- Braces the foot of a robot's square steel post against the plate it stands on.
- One stands upright in the middle of each of the post's four faces; 1200 a year.
- Datum: the corner where post face and plate meet. The post rises 860 mm; the plate runs out 91 mm.
- A fillet weld runs round the post's foot, in that corner.
- The post's foot is tilted with up to 2500 N m, in any direction, each time the arm stops hard: 1500 from the shoulder's torque, and about 1000 from the arm's sideways push of some 0.9 kN, 1.08 m above the plate.
- The plate's screws stand 61 mm out and 60 mm to each side, with 18 mm heads.
- Indoors, dry.

A triangle does this job with the least steel. It runs 80 mm out, which stops 11 mm short of the plate's edge and leaves room for the end of the weld. It runs 180 mm up the post, where the tilt is spread over a longer seam.

The inner corner is cut off by 12 mm each way, so the gusset sits tight on both faces over a weld bead with smaller legs. The two tips end in 15 mm flats; a sharp tip would burn away in welding.

As a hard case, let two opposite gussets carry all the tilt. The middles of their feet are 270 mm apart, so each takes 2500 / 0.27 = 9.3 kN. Over a foot of 68 x 7.94 mm that is 17 MPa, far below the 235 MPa at which S235 yields.

S235 plate, laser cut, needs no further shaping. The screws stay well clear to each side.

The model, in CadQuery:

```python
"""Gusset, drawn lying flat: from the corner where post face and plate meet, x runs out along the plate and y up the post."""

import cadquery as cq

GUSSET_W, GUSSET_H, GUSSET_T = 80, 180, 7.94

result = (
    cq.Workplane("XY")
    .polyline([(12, 0), (GUSSET_W, 0), (GUSSET_W, 15), (15, GUSSET_H), (0, GUSSET_H), (0, 12)])
    .close()
    .extrude(GUSSET_T)
)
```
